Close the open top of a robot vacuum's exhaust channel, and hold the channel in the chassis. With x to the left and y to the rear of the body's centre, and heights from the floor, the channel's outline runs (70.5, −19.8), (97.5, −19.8), (97.5, 46.5), out to a radius of 161.5 mm, round it to the line from (131, 99) to (107, 66.5), then (90, 66.5) and (70.5, 44). Its walls are 1.8 mm thick and end at height 70, and the curved end is open for the air. Two chassis posts for 2.2 mm screws also end at 70, at (83, −24) and (111.5, 82.5). Cables pass above 73.5. A 3 mm sheet of sound-absorbing foam will be stuck underneath. The yearly need is 50,000.

The lid is a flat plate, 1.8 mm thick, that ends at height 71.8 and leaves 1.7 mm under the cables. It follows the channel's outline, so its edge lies on the walls, except at the open end, and can be welded to them. ABS matches the channel, which welding needs. Under ultrasound, the usual way at 50,000 a year, a flat edge would melt unevenly. So a ridge 0.4 mm high and 0.8 mm wide at its foot runs under the edge, along the middle of the walls, and melts first. It stops 1 mm short of the open end. Spread over the 1.8 mm walls, its melt makes a film of about 0.1 mm, and the channel hangs that much lower.

A rib 1 mm deep and about 1.2 mm wide runs just inside the walls with 0.15 mm of play. It centres the lid before welding. It stops at the curved end, where it would stand in the air's way.

Both posts lie outside the channel, so two ears reach out to them, each widening toward the plate, with 2.5 mm holes. The posts and the walls end at the same height, so ears and plate are one flat level. Once welded, the lid carries the channel by these two screws. The underside is plain where the foam goes.

CAD program (build123d, mm):

```python
"""Exhaust lid."""

import math
from build123d import *

DRAFT = 0.6
CLEAR = 2.5
DUCT_WALL = 1.8
EXHAUST = [(70.5, -19.8), (97.5, -19.8), (97.5, 46.5), (175, 46.5), (175, 99), (131, 99), (107, 66.5), (90, 66.5), (70.5, 44)]
EXHAUST_Z = (50.6, 70, 71.8)
EXHAUST_R = 161.5
EXHAUST_SCREWS = [(83, -24), (111.5, 82.5)]
RIDGE_HIGH, RIDGE_WIDE, RIDGE_LEAN = 0.4, 0.8, 42  # the lean leaves a tip 0.08 wide


def sin(a):
    return math.sin(math.radians(a))


def cos(a):
    return math.cos(math.radians(a))


def tan(a):
    return math.tan(math.radians(a))


def step(point, length, angle):
    return point[0] + length * cos(angle), point[1] + length * sin(angle)


def poly(points, r=0):
    """A polygon, its corners rounded by r."""
    if not r:
        return Face(Wire.make_polygon(points))
    edges, ends = [], []
    for a, b, c in zip(points[-1:] + points[:-1], points, points[1:] + points[:1]):
        a, b, c = Vector(*a), Vector(*b), Vector(*c)
        u, v = (a - b).normalized(), (c - b).normalized()
        half = u.get_angle(v) / 2
        reach = r / tan(half)
        ends.append((b + u * reach, b + (u + v).normalized() * (r / sin(half) - r), b + v * reach))
    for (a, mid, b), (c, _, _) in zip(ends, ends[1:] + ends[:1]):
        edges += [Edge.make_three_point_arc(a, mid, b), *([Edge.make_line(b, c)] if (b - c).length > 1e-6 else [])]
    return Face(Wire(edges))


def grown(points, by):
    """The corners of an anticlockwise polygon whose sides have moved outward."""
    moved = []
    for a, b, c in zip(points[-1:] + points[:-1], points, points[1:] + points[:1]):
        u, v = ((Vector(*q) - Vector(*p)).normalized().cross(Vector(0, 0, 1)) for p, q in ((a, b), (b, c)))
        moved.append(tuple(Vector(*b) + (u + v) * (by / (1 + u.dot(v))))[:2])
    return moved


def disc(x, y, d):
    return Face(Wire.make_circle(d / 2, Plane((x, y, 0))))


def hull(circles, by=0):
    """The outline of a belt round circles (x, y, r)."""
    outer = [max(circles, key=lambda c: c[0] * cos(a) + c[1] * sin(a) + c[2]) for a in range(360)]
    chain = [(c[0], c[1], c[2] + by) for c, before in zip(outer, outer[-1:] + outer) if c != before]
    ways = [math.degrees(math.atan2(b[1] - a[1], b[0] - a[0]) - math.acos((a[2] - b[2]) / math.dist(a[:2], b[:2]))) for a, b in zip(chain, chain[1:] + chain[:1])]
    edges = []
    for c, after, start, end in zip(chain, chain[1:] + chain[:1], ways[-1:] + ways, ways):
        edges.append(Edge.make_three_point_arc(*(step(c, c[2], a) for a in (start, start + (end - start) % 360 / 2, end))))
        edges.append(Edge.make_line(step(c, c[2], end), step(after, after[2], end)))
    return Face(Wire(edges))


def common(a, b):
    return (a & b).faces()[0]


def prism(outline, z0, z1, lean=DRAFT):
    """An outline raised from z0 to z1, where it is smaller by the draft."""
    solid = Solid.extrude(outline.moved(Pos(0, 0, z0)), (0, 0, z1 - z0))
    sides = [f for f in solid.faces() if abs(f.normal_at().Z) < 0.5]
    return solid.draft(sides, Plane((0, 0, z0), z_dir=(0, 0, z1 - z0)), lean) if lean else solid


def slab(outline, z0, z1):
    return prism(outline, z0, z1, 0)


def pin(x, y, d, z0, z1):
    return slab(disc(x, y, d), z0, z1)


def join(*solids):
    add(list(solids))


def cut(*solids):
    add(list(solids), mode=Mode.SUBTRACT)


def exhaust_plan(by, r=EXHAUST_R):
    return common(poly(grown(EXHAUST, by)), disc(0, 0, 2 * r))


def weld_ridge():
    """Along the middle of the walls, but not across the open end. It is drawn as moulded, and melts in the weld."""
    _, rim, top = EXHAUST_Z
    flank = lambda by, lean: prism(poly(grown(EXHAUST, by - DUCT_WALL / 2)), rim, rim - RIDGE_HIGH, lean)
    return (flank(RIDGE_WIDE / 2, RIDGE_LEAN) & pin(0, 0, 2 * (EXHAUST_R - 1), rim - 1, top)) - flank(-RIDGE_WIDE / 2, -RIDGE_LEAN)


_, rim, top = EXHAUST_Z
with BuildPart() as lid:
    join(slab(exhaust_plan(0), rim, top), *(slab(hull([(x, y, 3.2), (*step((x, y), 8, way), 4)]), rim, top) for (x, y), way in zip(EXHAUST_SCREWS, (90, -36))))
    join(slab(exhaust_plan(-DUCT_WALL - 0.15, EXHAUST_R - 1), rim - 1, rim) - slab(exhaust_plan(-DUCT_WALL - 1.3, EXHAUST_R), rim - 1, rim))
    join(weld_ridge())
    cut(*(pin(x, y, CLEAR, rim, top) for x, y in EXHAUST_SCREWS))

result = lid.part
```
